The drive unit of a tape-guided tug swings on a 20 mm cross shaft, and a pair of these hold the shaft's ends under the chassis. We need 240 a year.

Measured from the shaft's axis, which is 65 mm above the floor:
- A welded-in plate lies 150 mm above. Its underside runs from 106 mm ahead of the axis to 24 mm behind it.
- That plate has a slot, 30.4 mm long and 12.4 mm wide, centred over the axis. A cross tube's underside lies 214 mm above the axis.
- The shaft has a groove 6.5 mm wide and 17 mm in diameter at each support, and must be kept from turning or sliding. It has to come out sideways for service, with access from below.
- Worst load on each support, when the drive tyres slide sideways: 2.4 kN fore or aft, and 1 kN sideways, which one support may take alone.
- The frame is welded, so the two supports won't line up by themselves.

A 12 mm S235 plate fits the slot, and a laser cuts the whole profile. Its tab passes through the slot to the cross tube, so the hanger is welded at two heights. Its shoulders bear under the plate.

The body is 48 mm wide at the shaft and spreads forward to 104 mm at the plate. There the sideways load gives 1,000 × 150 / 2,496 = 60 MPa and the fore-and-aft load 2,400 × 150 / 21,632 = 17 MPa, well below the steel's 235.

Below the bore, once it is finished to 20 mm, are 14 mm of steel. An M6 hole runs up through them for a grub screw that seats in the shaft's groove. With a jack holding the drive unit up against its springs, and both hangers' screws backed out from below, the shaft slides free. Without the jack, the unit's front end would break loose above the fitter's hands as the shaft comes out.

Both hangers' bores are reamed in line after welding, which removes the frame's error from the hinge. A bore cut at its finished 20 mm would leave the reamer nothing to true up, so the laser cuts it at 18 mm; the last 1 mm a side is then bored and reamed away in line.

The part in CadQuery (millimetres):

```python
"""Hinge hanger. The hinge's axis is its z; y is up and -x is forward. Its shoulders bear under the welded-in plate, and its tab passes through to the cross tube."""

import cadquery as cq

DECK_Z = 330
DECK_T = 3
TUB_TOP = DECK_Z - DECK_T
THICK_T = 12
RAIL_T = 8
TUBE = 40
CASTER_H = 215
HINGE_Z = 65
HINGE_BUSH = (20, 23, 21.5, 30)
SHAFT_D = HINGE_BUSH[0]
BORE_STOCK = 1  # left on each side of the bore, which is finished to SHAFT_D in line with the other hanger's after welding
HANGER_R = 24
HANGER_FORE = 80
HANGER_TAB = 30

r, tab, bed, tube = HANGER_R, HANGER_TAB / 2, CASTER_H - HINGE_Z, TUB_TOP - RAIL_T - TUBE - HINGE_Z
outline = [(-r, -r), (r, -r), (r, bed), (tab, bed), (tab, tube), (-tab, tube), (-tab, bed), (-HANGER_FORE, bed), (-HANGER_FORE, bed - r), (-r, r)]
hanger = (
    cq.Workplane("XY")
    .polyline(outline)
    .close()
    .extrude(THICK_T)
    .edges("|Z")
    .edges("<Y")
    .fillet(r - 6)
    .copyWorkplane(cq.Workplane("XY", origin=(0, 0, THICK_T)))
    .hole(SHAFT_D - 2 * BORE_STOCK, THICK_T)
    .copyWorkplane(cq.Workplane("XZ", origin=(0, -r, THICK_T / 2)))
    .hole(6, r)
)

result = hanger
```
